Background: the rods of a food robot ride on steel balls, and a renewable liner in each rod end takes the wear.

- Ball: ground stainless steel, 14 mm across. It enters from the front and must lift out again when the rod is pulled off.
- Housing in the rod end, measured back from the ball's centre: 17 mm bore to a step at 5 mm, then 13 mm bore to a floor at 8.5 mm. The front face lies 2.5 mm ahead of the centre.
- A 4 mm hole in the floor serves to push the liner out.
- Load: up to 600 N square to the housing's axis. A spring presses the ball in with 73 N.
- The ball tilts 42 degrees. No lubrication, frequent washing, contact with food possible.
- It must stay put without glue. 1800 a year.

Running dry on steel near food suggests acetal. I choose a food-grade sliding type with PTFE and turn it from bar.

The outside is 17.09 mm in a 17 mm bore, a press fit that needs no glue. Pressing in shrinks the cup by about a tenth of a millimetre, so it is turned to 14.16 mm for the 14 mm ball. The rear spigot is 12.8 mm and stays loose, so that only one diameter locates.

Behind the ball's centre the cup is spherical. Ahead of it runs a straight mouth, 2.5 mm deep, which stiffens the cup's edge against the sideways load and still lets the ball lift out. It adds no bearing area to count on, as the ball draws away from the straight wall, by 0.3 mm at the chamfer. Less the pocket, the rear half offers the load about 75 mm², which makes 8.0 MPa.

A 5 mm pocket at the bottom gives dirt a place to go. Its floor is closed and 1.4 mm thick, and the liner is pushed out on it. At 600 N, friction of 0.12 makes 72 N, about the spring's own pull, so the rod load must not go higher.

The model, in FreeCAD:

```python
"""Socket."""

import math

import FreeCAD as App
import Part
from FreeCAD import Vector

LEAD_IN = 0.5
TIGHT = 0.09
BALL_D = 14
END_FLAT = 2.5
SOCKET_STEPS = ((17, 5), (13, 8.5))  # across, depth behind the ball's centre
CUP_D = BALL_D + 0.16  # pressing in closes it by a tenth
DUST_POCKET = (5, 7.1)  # across, depth; the replacement jig pushes on its closed floor


def half_section(*points, through):
    """The outline (radius, z) of a round piece, ready to revolve.

    An arc through the given point closes it, from the last point to the first.
    """
    points = [Vector(x, 0, z) for x, z in points]
    arc = Part.Arc(points[-1], Vector(through[0], 0, through[1]), points[0])
    return Part.Face(Part.Wire(Part.makePolygon(points).Edges + [arc.toShape()]))


(wide, step), (narrow, floor) = SOCKET_STEPS
r, back = (wide + TIGHT) / 2, narrow / 2 - 0.1
cup_r, pocket_r = CUP_D / 2, DUST_POCKET[0] / 2
pocket_rim = -math.sqrt(cup_r**2 - pocket_r**2)  # where the pocket meets the cup
diagonal = cup_r * math.sqrt(0.5)

section = half_section(
    (pocket_r, pocket_rim),
    (pocket_r, -DUST_POCKET[1]),
    (0, -DUST_POCKET[1]),
    (0, -floor),
    (back, -floor),
    (back, -step),
    (r - LEAD_IN, -step),
    (r, LEAD_IN - step),
    (r, END_FLAT),
    (cup_r + LEAD_IN, END_FLAT),
    (cup_r, END_FLAT - LEAD_IN),
    (cup_r, 0),
    through=(diagonal, -diagonal),
)

result = section.revolve(Vector(0, 0, 0), Vector(0, 0, 1), 360)
Part.show(result)
```
